Design the rear cover of a robot's elbow. Coordinates run from the elbow axis: x forward, y across, z up.

The casting is open behind x = -47, between side walls at y = ±68. In side view those walls have a flat top at z = 103, a slope from (-45, 103) to (-86, 54), an upright back down to (-86, -19), and a slope from there tangent to a belly of 57 mm radius. Corners are rounded by 10. The cover should run flush with them.

Four M3 threads face backward at y = ±60, z = -27 and 84. Inside, a motor end of 34 mm diameter, its edge rounded by 7 mm, reaches x = -73.5 at y = -40, z = 51, and cable loops come back to x = -60. The elbow swings inside the upper arm, so stay within 130 mm of its axis. Fitters take the cover off to reach a belt and plugs. It sees knocks and wiping but no working load. 500 a year.

I mould a five-sided ABS box, open at the front and pulled straight back off its core. The wall is 2.5 mm, which leaves the motor end free. Inner corners are rounded by 1.25 mm.

The profile follows the side walls' silhouette, so the elbow reads as one body. I draw it 0.7 mm larger than the sizes given, because the casting's 1° draft makes it 0.3 mm fuller at the side walls and 1.5 mm at mid-width. The cover so stands 0.4 mm proud of the walls, and 0.8 mm low in the middle of the seam. At the seam the cover is 135.2 mm wide in the 136 mm opening, 0.4 mm clear on each side. From there the sides draw in by 1.5° toward the back, which releases the part from the mould. The wide front edge goes in first. The casting's walls have a 0.5 mm chamfer along their inner edges, so the fitter has 0.9 mm on each side to start it; the taper just keeps the sides behind it from rubbing.

The screws run forward into the casting. Each sits at the bottom of a 6.5 mm well that is open to the back, on a foot 3 mm thick that bears directly on the metal. A fitter needs one hex key and no access from the side, where the upper arm is in the way. The open wells do collect dirt.

CAD program (build123d, mm):

```python
"""Elbow cover. Built in the elbow's frame: it is pulled along -x."""

import math
from typing import NamedTuple
from build123d import *

X, Y, Z = Vector(1, 0, 0), Vector(0, 1, 0), Vector(0, 0, 1)
UPWARD = (Align.CENTER, Align.CENTER, Align.MIN)
J2_OUT = 35
UPPER_ARM = 435
ELBOW_OFFSET = 45
J2_RANGE = (-80, 135)
OVERTRAVEL = 2  # the buffers stand so many degrees beyond a range
GAUGE, MARK_DEEP = 4, 5  # at each axis's zero a gauge of this width enters a pair of holes or notches across the joint
WALL = 6
STOCK = 2.5
SHELL, SMALL_SHELL, SHELL_DRAFT = 3, 2.5, 1.5  # moulded covers
FIT = 0.03
PRESS = 0.02  # interference of a bearing or pin in its seat; each also stands on a shoulder
CLEAR = {3: 3.4, 4: 4.5, 5: 5.5, 6: 6.6, 8: 9, 10: 11, 12: 13.5}
BUTTON_HEAD = {3: (5.7, 1.65, 2), 4: (7.6, 2.2, 2.5), 6: (10.5, 3.3, 4)}  # ISO 7380: head, height, key


class Holes(NamedTuple):
    """Holes that start at spots, on a face that looks along out. kind: drill, tap, ream or flat (a spot face)."""
    spots: list
    out: Vector
    d: float
    depth: float
    kind: str = "drill"
    through: bool = False


class Bore(NamedTuple):
    """A milled round: it rises from floor along out. A fit is finished to H7 and has a lead-in."""
    floor: Vector
    out: Vector
    d: float
    height: float
    fit: bool = False


class BoltCircle(NamedTuple):
    """A bolt circle."""
    pcd: float
    count: int
    thread: int
    start: float = 0

    def spots(self, centre, axis):
        u, v = (Y, Z) if abs(axis.X) else (X, Z) if abs(axis.Y) else (X, Y)
        turns = [math.radians(self.start + 360 * k / self.count) for k in range(self.count)]
        return [Vector(centre) + (u * math.cos(a) + v * math.sin(a)) * self.pcd / 2 for a in turns]

    def tapped(self, centre, out, depth, through=False):
        return Holes(self.spots(centre, out), out, self.thread, depth, "tap", through)

    def cleared(self, centre, out, depth):
        return Holes(self.spots(centre, out), out, CLEAR[self.thread], depth, "drill", True)


def polar(radius, degrees):
    return radius * math.cos(math.radians(degrees)), radius * math.sin(math.radians(degrees))


def side_polar(radius, degrees):
    """A place in the side view."""
    x, z = polar(radius, degrees)
    return Vector(x, 0, z)


def spot_faces(holes, d):
    """Takes the stock off the bosses in which some holes start."""
    return Holes([spot + holes.out * (STOCK + 0.5) for spot in holes.spots], holes.out, d, STOCK + 0.5, "flat")


def facing(point, out, x_dir=None):
    """The plane through a point that looks along out."""
    return Plane(origin=point, x_dir=x_dir or (Y if abs(out.X) > 0.5 else X), z_dir=out)


class Servo(NamedTuple):
    """Flange, pilot and shaft diameter are the standard ones; the shaft's end is ordered short, keyed and tapped."""
    side: float  # of the square flange
    across: float  # over its corners
    flange: float
    pilot: float
    bolts: BoltCircle
    shaft: float
    shoulder: float  # where the hub stops, from the flange
    end: float
    key: float
    end_screw: int
    frame: float  # length of the stator frame
    rotor: tuple  # diameter, length
    bearing: tuple  # bore, outside, width
    brake: tuple  # diameter, length
    encoder: tuple
    socket: tuple  # place behind the frame, width, how far out from the axis


SERVO_400 = Servo(60, 79, 8, 50, BoltCircle(70, 4, 4, 45), 14, 12, 23, 5, 5, 66, (32, 42), (17, 30, 7), (48, 28), (40, 21), (7, 9, 31))


class GearSet(NamedTuple):
    """High-torque strain wave component set, a spacer and a crossed roller bearing; z runs from the input face to the output face."""
    ring: tuple  # circular spline: diameter, length
    pilot: tuple
    spline: float  # pitch diameter
    cup: float  # to the flexspline's mounting face
    boss: tuple  # of the flexspline: diameter, thickness
    bore: float
    d: float  # the bearing
    outer: tuple  # where its outer ring begins and ends
    length: float
    output: float
    roller: float
    case_bolts: BoltCircle  # through the outer ring, the spacer and the circular spline
    cup_bolts: BoltCircle
    output_bolts: BoltCircle
    hub: float  # top of the wave generator's hub, where the shaft screw bears

    @property
    def case(self):
        return self.outer[1]

    @property
    def screw_seat(self):
        return self.case - self.case_bolts.thread - 0.5


GEAR_J2 = GearSet((110, 14), (90, 3), 81, 42, (52, 3.2), 26, 112, (37.5, 58), 60, 76, 4, BoltCircle(100, 16, 5, 360 / 32), BoltCircle(40, 8, 8, 22.5), BoltCircle(55, 8, 10), 19)
GEAR_J3 = GearSet((85, 10), (67, 3), 63, 34, (40, 3), 20, 85, (30.5, 47), 49, 58, 3, BoltCircle(75, 16, 4, 360 / 32), BoltCircle(30, 8, 6, 22.5), BoltCircle(42, 8, 8), 18)


class HollowGear(NamedTuple):
    """Hollow-shaft strain wave unit; z runs from the seat of the circular spline to the output flange."""
    spline: float
    ring: tuple  # circular spline: diameter, length
    pilot: tuple
    flange: tuple
    boss: tuple
    shaft: tuple  # outside, bore, reach below the seat
    race: float
    roller: float
    ring_bolts: BoltCircle
    flange_bolts: BoltCircle
    tube_bolts: BoltCircle


GEAR_J4 = HollowGear(43, (64, 15), (45, 6), (80, 15), (58, 6), (25, 19, 20.5), 58, 2.5, BoltCircle(54, 12, 3, 15), BoltCircle(74, 12, 3, 15), BoltCircle(36, 4, 3))


class Trunnion(NamedTuple):
    """The hollow steel pin on the harness side of a fork, with its floating bearing."""
    bearing: tuple  # bore, outside, width
    bore: float
    pilot: float
    flange: tuple
    bolts: BoltCircle
    abutment: float = 0  # diameter of the shoulder against which the bearing is pressed; without one it slides on the pin

    @property
    def journal(self):
        return self.bearing[0] + (PRESS if self.abutment else -FIT)


TRUNNION_J2 = Trunnion((85, 110, 13), 80, 111, (123, 4), BoltCircle(117.5, 6, 3), 91)  # 6817
TRUNNION_J3 = Trunnion((70, 90, 10), 66, 91, (105, 4), BoltCircle(98, 6, 3, 30), 75)  # 6814
HOUSING_HALF = 84
COLUMN_BACK = -82
RIB_FRONT = 86
FORK_HALF = 86  # inner faces of the upper arm's cheeks
J2_MARK = side_polar(60, 120)
ARM_BACK = -83
ARM_FRONT = 15
ARM_SEAM = 112
CHEEK_INSIDE, CHEEK_FLOOR, HUB_FACE = 87.5, 94, 97
ARM_MIDDLE = (ARM_BACK + ARM_FRONT) / 2
ARM_POSTS = [(-30, 82), (ARM_MIDDLE, 180), (ARM_MIDDLE, 277), (-22, 358)]  # cover screws
ARM_BOSS = 10
ARM_CLAMP = 130  # one clamp, which leaves J2 and J3 each their free length of cable
CLAMP_SPAN = 68
CLAMP_HIGH = 7.5
ARM_EARTH = (-66, 76)
ARM_TOOLING = [(ARM_MIDDLE + s * 20, z) for s in (1, -1) for z in (146, 262)]  # holes by which the casting is held on the mill
J2_BUFFER = (64, 22, 16)
J2_BUFFER_SCREWS = 40
J2_BUFFER_DOWN = (84, 53)  # where they land below the axis: front, back
J3_STOP_R = 48.5
J3_STOP_SEAT = 100
J3_DOG_SCREWS = 36
J3_DOG_PILOT = 22
J3_DOG_PLACE = 292
J3_DOG_TURN = 62
J3_GAUGE_HOLES = TRUNNION_J3.bolts._replace(thread=GAUGE, start=0)  # in the trunnion's flange, whichever way it goes on
J3_MARK = side_polar(J3_GAUGE_HOLES.pcd / 2, 300)


def buffer_seat(angle, wall, down):
    """A pad's seat on the web: with the arm at angle, its face lies on the shoulder's upright wall at x = wall."""
    forward, side = side_polar(1, angle), math.copysign(1, wall)
    return facing(forward * (wall - J2_OUT + side * J2_BUFFER[2]) + side_polar(down, angle - 90), forward * -side, Y)


J2_BUFFER_SEATS = [buffer_seat(J2_RANGE[1] + OVERTRAVEL, RIB_FRONT, J2_BUFFER_DOWN[0]), buffer_seat(J2_RANGE[0] - OVERTRAVEL, COLUMN_BACK, J2_BUFFER_DOWN[1])]
J2_BUFFER_SPOTS = [(s * J2_BUFFER_SCREWS / 2, 0) for s in (1, -1)]
J3_ON_ARM = Z * UPPER_ARM
J3_DOG_SEAT = facing(J3_ON_ARM + Y * J3_STOP_SEAT + side_polar(J3_STOP_R, J3_DOG_PLACE), Y, side_polar(1, J3_DOG_TURN))
J3_DOG_SPOTS = [(s * J3_DOG_SCREWS / 2, 0) for s in (1, -1)]
ARM_BORES = {"J3 dog": Bore(J3_DOG_SEAT.origin - Y * (J3_STOP_SEAT - CHEEK_INSIDE + 1), Y, J3_DOG_PILOT, J3_STOP_SEAT - CHEEK_INSIDE + 1, True)}
for joint, centre, gear, trunnion in (("J2", Vector(), GEAR_J2, TRUNNION_J2), ("J3", J3_ON_ARM, GEAR_J3, TRUNNION_J3)):
    ARM_BORES |= {
        f"{joint} output pad": Bore(centre + Y * FORK_HALF, -Y, gear.output + 2, STOCK + 1),
        f"{joint} plug seat": Bore(centre + Y * HUB_FACE, Y, gear.output + 4, STOCK + 1),
        f"{joint} plug": Bore(centre + Y * (FORK_HALF - STOCK - 1), Y, gear.bore, HUB_FACE - FORK_HALF + STOCK + 1, True),
        f"{joint} trunnion seat": Bore(centre - Y * HUB_FACE, -Y, trunnion.flange[0] + 1, ARM_SEAM - HUB_FACE),
        f"{joint} trunnion": Bore(centre - Y * FORK_HALF, -Y, trunnion.pilot, HUB_FACE - FORK_HALF, True),
    }
ARM_HOLES = {
    "J2 output": GEAR_J2.output_bolts.cleared(Y * HUB_FACE, Y, HUB_FACE - FORK_HALF + STOCK),
    "J3 output": GEAR_J3.output_bolts.cleared(J3_ON_ARM + Y * HUB_FACE, Y, HUB_FACE - FORK_HALF + STOCK),
    "J3 dog": Holes([J3_DOG_SEAT.from_local_coords(p) for p in J3_DOG_SPOTS], Y, 6, J3_STOP_SEAT - CHEEK_INSIDE, "tap", True),
    "J2 zero": Holes([J2_MARK + Y * CHEEK_FLOOR], Y, GAUGE, CHEEK_FLOOR - CHEEK_INSIDE, "ream", True),
    "J3 zero": Holes([J3_ON_ARM + J3_MARK - Y * HUB_FACE], -Y, GAUGE, HUB_FACE - CHEEK_INSIDE, "ream", True),
    "J2 trunnion": TRUNNION_J2.bolts.tapped(-Y * HUB_FACE, -Y, HUB_FACE - CHEEK_INSIDE, True),
    "J3 trunnion": TRUNNION_J3.bolts.tapped(J3_ON_ARM - Y * HUB_FACE, -Y, HUB_FACE - CHEEK_INSIDE, True),
    "clamp": Holes([Vector(ARM_MIDDLE + s * CLAMP_SPAN / 2, -CHEEK_FLOOR - CLAMP_HIGH, ARM_CLAMP) for s in (1, -1)], -Y, 4, 8, "tap"),
    "earth": Holes([Vector(ARM_EARTH[0], -CHEEK_FLOOR - CLAMP_HIGH, ARM_EARTH[1])], -Y, 4, 10, "tap"),
    **{f"{end} buffer": Holes([seat.from_local_coords(p) for p in J2_BUFFER_SPOTS], seat.z_dir, 4, WALL + 4, "tap", True) for end, seat in zip(("front", "back"), J2_BUFFER_SEATS)},
}
for side, out in (("far", Y), ("near", -Y)):
    ARM_HOLES[f"{side} tooling"] = Holes([Vector(x, 0, z) + out * CHEEK_FLOOR for x, z in ARM_TOOLING], out, CLEAR[6], CHEEK_FLOOR - CHEEK_INSIDE + 1, through=True)
    ARM_HOLES[f"{side} boss seats"] = Holes([Vector(x, 0, z) + out * ARM_SEAM for x, z in ARM_POSTS], out, ARM_BOSS + 0.5, 2, "flat")
    ARM_HOLES[f"{side} cover"] = Holes([Vector(x, 0, z) + out * (ARM_SEAM - 2) for x, z in ARM_POSTS], out, 4, 11, "tap")
ARM_HOLES |= {"clamp bosses": spot_faces(ARM_HOLES["clamp"], 12), "earth boss": spot_faces(ARM_HOLES["earth"], 12)}
ELBOW_R = 57
ELBOW_TOP = 103
ELBOW_TOP_BACK = -45
ELBOW_BACK = -86
ELBOW_BACK_Z = (-19, 54)
ELBOW_SEAM = -47
ELBOW_SLOT = 68
ELBOW_COVER_SPOTS = [(s * 60, z) for s in (1, -1) for z in (-27, 84)]
J4_SEAT, J4_WALL, J3_WALL = 61, 9, 8
J4_MOTOR_FACE = 30.5
SMALL_PLATE = 5
J4_PLATE_SPOTS = [(-40, 81), (-8, 81), (26, 71)]
ELBOW_EARTH = (-35, 0)  # on the motor's wall, from J3
J4_CENTRE = Z * ELBOW_OFFSET
J3_SEAT = FORK_HALF - GEAR_J3.length
ELBOW_HOLES = {
    "J3 case": GEAR_J3.case_bolts.tapped(Y * J3_SEAT, Y, J3_WALL + STOCK, True),
    "J3 motor": SERVO_400.bolts.tapped(Y * J3_SEAT, Y, J3_WALL, True),
    "earth": Holes([Vector(ELBOW_EARTH[0], J3_SEAT, ELBOW_EARTH[1])], Y, 4, J3_WALL, "tap", True),
    "J3 zero": Holes([J3_MARK - Y * HOUSING_HALF], -Y, GAUGE, MARK_DEEP, "ream"),
    "J4 spline": GEAR_J4.ring_bolts.cleared(J4_CENTRE + X * J4_SEAT, X, J4_WALL),
    "motor plate": Holes([Vector(J4_MOTOR_FACE + SMALL_PLATE, y, z) for y, z in J4_PLATE_SPOTS], -X, 4, 12, "tap"),
    "cover": Holes([Vector(ELBOW_SEAM, y, z) for y, z in ELBOW_COVER_SPOTS], -X, 3, 8, "tap"),
}
ELBOW_HOLES["plate bosses"] = spot_faces(ELBOW_HOLES["motor plate"], 12)


def turned(profile):
    """A solid of revolution about z, from (radius, z) corners; a third number rounds its corner."""
    with BuildPart() as part:
        with BuildSketch(Plane.XZ) as section:
            with BuildLine():
                Polyline(*[corner[:2] for corner in profile], close=True)
            make_face()
            for r, z, radius in (corner for corner in profile if len(corner) > 2):
                fillet(section.vertices().sort_by_distance((r, z))[0], radius)
        revolve(axis=Axis.Z)
    return part.part


def rod(start, out, d, length, mode=Mode.ADD, taper=0):
    """A round boss or core from start along out; taper is its draft."""
    add(facing(start, out) * turned([(0, 0), (d / 2, 0), (d / 2 - length * math.tan(math.radians(taper)), length), (0, length)]), mode=mode)


def slab(point, out, mode=Mode.SUBTRACT):
    """Faces off all that lies beyond a plane."""
    with Locations(facing(point, out)):
        Box(1500, 1500, 300, align=UPWARD, mode=mode)


def elbow_outline(grow=0):
    """Flat top, chamfered back, round belly."""
    corner = Vector(ELBOW_BACK, ELBOW_BACK_Z[0])
    touch = polar(ELBOW_R, math.degrees(math.atan2(corner.Y, corner.X) + math.acos(ELBOW_R / corner.length)))
    corners = [(ELBOW_R, ELBOW_TOP), (ELBOW_TOP_BACK, ELBOW_TOP), (ELBOW_BACK, ELBOW_BACK_Z[1]), (ELBOW_BACK, ELBOW_BACK_Z[0])]
    with BuildSketch() as sketch:
        with BuildLine():
            Polyline((ELBOW_R, 0), *corners, touch)
            ThreePointArc(touch, (0, -ELBOW_R), (ELBOW_R, 0))
        make_face()
        fillet([v for v in sketch.vertices() if v.Y > 1 or v.X < ELBOW_BACK + 1], WALL + 4)
        if grow:
            offset(amount=grow)
    return sketch.sketch


def elbow_cover_body(inset):
    with BuildPart() as part:
        extrude(Plane.XZ * elbow_outline(0.7 - inset), ELBOW_SLOT, both=True)
        slab(X * ELBOW_SEAM, X)
        for hand in (1, -1):
            lean, rise = polar(1, 90 + SHELL_DRAFT)
            slab(Vector(ELBOW_SEAM, hand * (ELBOW_SLOT - 0.4 - inset), 0), Vector(lean, hand * rise, 0))
    return part.part


with BuildPart() as part:
    add(elbow_cover_body(0))
    with BuildPart(mode=Mode.PRIVATE) as room:
        add(elbow_cover_body(SMALL_SHELL))
        fillet([e for e in room.edges() if abs(e.center().Y) > 1 and e.center().X < ELBOW_SEAM - 0.01], SMALL_SHELL / 2)
        for spot in ELBOW_HOLES["cover"].spots:
            rod(spot + X, -X, 11, 40, Mode.SUBTRACT, -1)
    add(room.part, mode=Mode.SUBTRACT)
    for spot in ELBOW_HOLES["cover"].spots:
        rod(spot + X, -X, CLEAR[3], 6, Mode.SUBTRACT)
        rod(spot - X * SHELL, -X, BUTTON_HEAD[3][0] + 0.8, 40, Mode.SUBTRACT, -1)

result = part.part
```
